- Holds an upright steel plate, a conveyor's side or the stay that props it, to a horizontal aluminium deck.
- Datum: the corner where the plate's outer face meets the plane of the deck's top.
- At two of the eight brackets the plate passes down through an opening in the deck, whose edge lies 18 mm out from the corner at one and 23 mm at the other.
- The plate has an M6 thread 35 mm above the corner. The deck has one 35 mm out from it, in the same upright plane.
- The two threads may be up to 0.7 mm off their places, since plate and deck are made separately.
- Worst load on one bracket: 200 N sideways at the plate's screw, when somebody leans on the conveyor. The two at the opening also carry about 100 N each of the conveyor's weight, and the two that hold a stay, which ends 19 mm above the deck, about 70 N each.
- Eight to a machine, 200 a year. Dry hall, in view of the operator.

Two faces at a right angle with one screw in each: stock angle already has this shape. It is sawn to 40 mm and drilled twice, with no bending and no welding. Even at 200 a year, a die for a special bracket would save nothing.

The section is 50.8 × 50.8 × 4.76 mm in 6063-T6, anodised so that it needs no paint. With the holes at 35 mm, an M6 button head sits well clear of the other leg, and 12 mm of metal remains beyond the hole's edge.

Where the deck lies under the whole lower leg, the weakest section is at the hole in that leg: 200 N × 33 mm / (32.4 × 4.76² / 6) = 54 MPa, far below what the alloy bears. The weight on a stay goes straight down the upright leg into the deck and adds nothing there. At the opening the leg bends most over the deck's edge, where it is 40 mm wide: (200 N × 33 mm + 100 N × 23 mm) / (40 × 4.76² / 6) = 59 MPa, which it bears as easily.

Both holes are 7.6 mm. An M6 screw can then shift 0.8 mm each way, which covers the 0.7 mm error, and the conveyor is aligned before the screws are tightened.

CAD program (build123d, mm):

```python
"""Angle bracket, drawn standing on a sawn end: the corner lies on the z axis, x runs out along the deck and y up the plate."""

from collections import namedtuple
from build123d import *

X = Vector(1, 0, 0)
Y = Vector(0, 1, 0)
PLATE = 4.76
PITCH = {3: 0.5, 4: 0.7, 5: 0.8, 6: 1, 8: 1.25, 10: 1.5, 16: 2}  # ISO metric coarse
CLEAR = {3: 3.4, 4: 4.5, 5: 5.5, 6: 6.6, 8: 9, 10: 11}
ANGLE = 50.8
ANGLE_HOLE = 35
Holes = namedtuple("Holes", "at way d depth kind blind sink", defaults=("drill", False, 0))  # kind: drill, tap or ream


def drill(*tables):
    """Cuts rows of holes from the part being built. A blind thread has three pitches of core hole under it."""
    tools = []
    for h in tables:
        for p in h.at:
            plane = Plane(origin=p, z_dir=h.way)
            tools.append(Solid.make_cylinder(h.d / 2, h.depth, plane))
            if h.kind == "tap" and h.blind:
                tools.append(Solid.make_cylinder((h.d - PITCH[h.d]) / 2, h.depth + 3 * PITCH[h.d], plane))
            if h.kind != "tap" and h.blind:
                tools.append(Solid.make_cone(h.d / 2, 0, 0.3 * h.d, plane.offset(h.depth)))
            if h.sink:
                tools.append(Solid.make_cone(h.sink / 2, h.d / 2, (h.sink - h.d) / 2, plane))
    if tools:
        add(tools, mode=Mode.SUBTRACT)


def outline(points, radius=0):
    """A polygon with rounded corners."""
    area = sum(a[0] * b[1] - a[1] * b[0] for a, b in zip(points, [*points[1:], points[0]]))
    with BuildSketch() as sketch:
        Polygon(*(points if area > 0 else points[::-1]), align=None)
        if radius:
            fillet(sketch.vertices(), radius)
    return sketch.sketch


ANGLE_L = 40
ANGLE_HOLES = [Holes([(ANGLE_HOLE, PLATE, ANGLE_L / 2)], -Y, CLEAR[6] + 1, PLATE), Holes([(PLATE, ANGLE_HOLE, ANGLE_L / 2)], -X, CLEAR[6] + 1, PLATE)]

with BuildPart() as part:
    extrude(outline([(0, 0), (ANGLE, 0), (ANGLE, PLATE), (PLATE, PLATE), (PLATE, ANGLE), (0, ANGLE)]), ANGLE_L)
    drill(*ANGLE_HOLES)

result = part.part
```
